We need the member that ties the two legs of a walking trainer's frame together at the front. It also carries both front castors and the battery.

Datum: the floor, on the trainer's centreline. The legs are 40 mm square steel tubes, with undersides at 155 and tops at 195. Their inner faces stand at 266 either side. The castors swivel about upright axes at 225 either side, which their wheels trail by 25; each castor hangs from a solid steel boss of 25 mm diameter that must be held over a good length and end level with the legs' tops. Each castor can push up with 1,180 N. The battery and its tray, about 75 N, hang from two M6 screws at 155 either side, against a flat face at height 155. The battery fills the space right below that.

Indoor use, wiped with disinfectant. 150 a year.

The member joins two 40 mm square legs and has to be flat underneath at their level, so the same section is the natural choice: 40 × 40 × 2.5 tube in S235, sawn square to 532 mm to fit between the legs and be welded.

The castor bosses pass through 25 mm holes in both the upper and lower wall. They are then held 40 mm apart, and the walls take the tilting moment as a pair of forces. The legs' middles are 61 mm outboard of the castors' axes, and a wheel that has swung inwards bears 25 mm further in, so the bending reaches 1,180 × 86 = 101 N m. At the bored section, with the boss ignored and the tube's rounded corners allowed for, 1,910 mm³ remain: 53 MPa. Mild steel, which yields at 235 MPa, is enough.

A 2.5 mm wall is too thin to tap for M6. The lower wall therefore has two 9 mm holes at 155 mm either side, countersunk to 10 mm, for small-headed rivet nuts that sit flush. All holes are drilled in one jig.

CAD program (build123d, mm):

```python
"""Cross tube. x runs along it, across the trainer, and z up; the origin is the tube's middle, 175 above the floor."""

import math
from functools import cache
from build123d import *

SIDES = RIGHT, LEFT = -1, 1
UP = (Align.CENTER, Align.CENTER, Align.MIN)
PITCH = {3: 0.5, 4: 0.7, 5: 0.8, 6: 1.0, 8: 1.25, 12: 1.75}  # ISO 261 coarse
RIVET_NUTS = {4: (6, 10, 4.5), 5: (7, 11.9, 5.5), 6: (9, 13.9, 6.5)}  # hole, length, thread
EDGE = 0.5  # width of the countersink round a rivet nut's hole


def tan(degrees):
    return math.tan(math.radians(degrees))


LEG = 40
LEG_WALL = 2.5
LEG_Y = 286
FRONT_CASTOR_Y = 225
CASTOR_BOSS_D = 25
BATTERY_SCREW_Y = 155


def hole(at, along, d, depth, **how):
    """A hole from at, in the direction along. tap: d is a thread; ream: it is a fit; blind: the drill stops in the metal."""
    return dict(at=tuple(at), along=tuple(along), d=d, depth=depth, **how)


def nut_seat(at, along, d, wall):
    """Takes a countersunk rivet nut with the thread d."""
    return hole(at, along, RIVET_NUTS[d][0], wall, sink=RIVET_NUTS[d][0] + 2 * EDGE)


def drill(holes):
    for h in holes:
        with Locations(Plane(h["at"], z_dir=h["along"])):
            Cylinder(h["d"] / 2, h["depth"], align=UP, mode=Mode.SUBTRACT)
            if h.get("sink"):
                Cone(h["sink"] / 2, 0, h["sink"] / 2, align=UP, mode=Mode.SUBTRACT)
        if h.get("blind"):
            core, deep = core_of(h)
            with Locations(Plane(h["at"], z_dir=h["along"])):
                Cylinder(core / 2, deep, align=UP, mode=Mode.SUBTRACT)
            with Locations(Plane(h["at"], z_dir=h["along"]).offset(deep)):
                Cone(core / 2, 0, core / 2 / tan(59), align=UP, mode=Mode.SUBTRACT)


def core_of(h):
    """The drill's diameter and its depth at full diameter."""
    if not h.get("tap"):
        return h["d"], h["depth"]
    return round(h["d"] - PITCH[h["d"]] + 0.01, 1), h["depth"] + 3 * PITCH[h["d"]] * bool(h.get("blind"))


def box_tube(w, h, wall, start, end, bevels=(0, 0), holes=()):
    """Rectangular tube along x, w wide and h high, with bevelled ends."""
    with BuildPart(mode=Mode.PRIVATE) as tube:
        with BuildSketch(Plane.YZ.offset(start - h)):
            RectangleRounded(w, h, 2 * wall)
            RectangleRounded(w - 2 * wall, h - 2 * wall, wall, mode=Mode.SUBTRACT)
        extrude(amount=end - start + 2 * h)
        split(bisect_by=Plane((start, 0, 0), z_dir=(1, 0, -tan(bevels[0]))))
        split(bisect_by=Plane((end, 0, 0), z_dir=(-1, 0, tan(bevels[1]))))
        drill(holes)
    return tube.part


CROSS_HALF = LEG_Y - LEG / 2
CROSS_HOLES = [*(hole((s * FRONT_CASTOR_Y, 0, LEG / 2), (0, 0, -1), CASTOR_BOSS_D, LEG) for s in SIDES),
               *(nut_seat((s * BATTERY_SCREW_Y, 0, -LEG / 2), (0, 0, 1), 6, LEG_WALL) for s in SIDES)]


@cache
def make_cross_tube():
    return box_tube(LEG, LEG, LEG_WALL, -CROSS_HALF, CROSS_HALF, holes=CROSS_HOLES)


result = make_cross_tube()
```
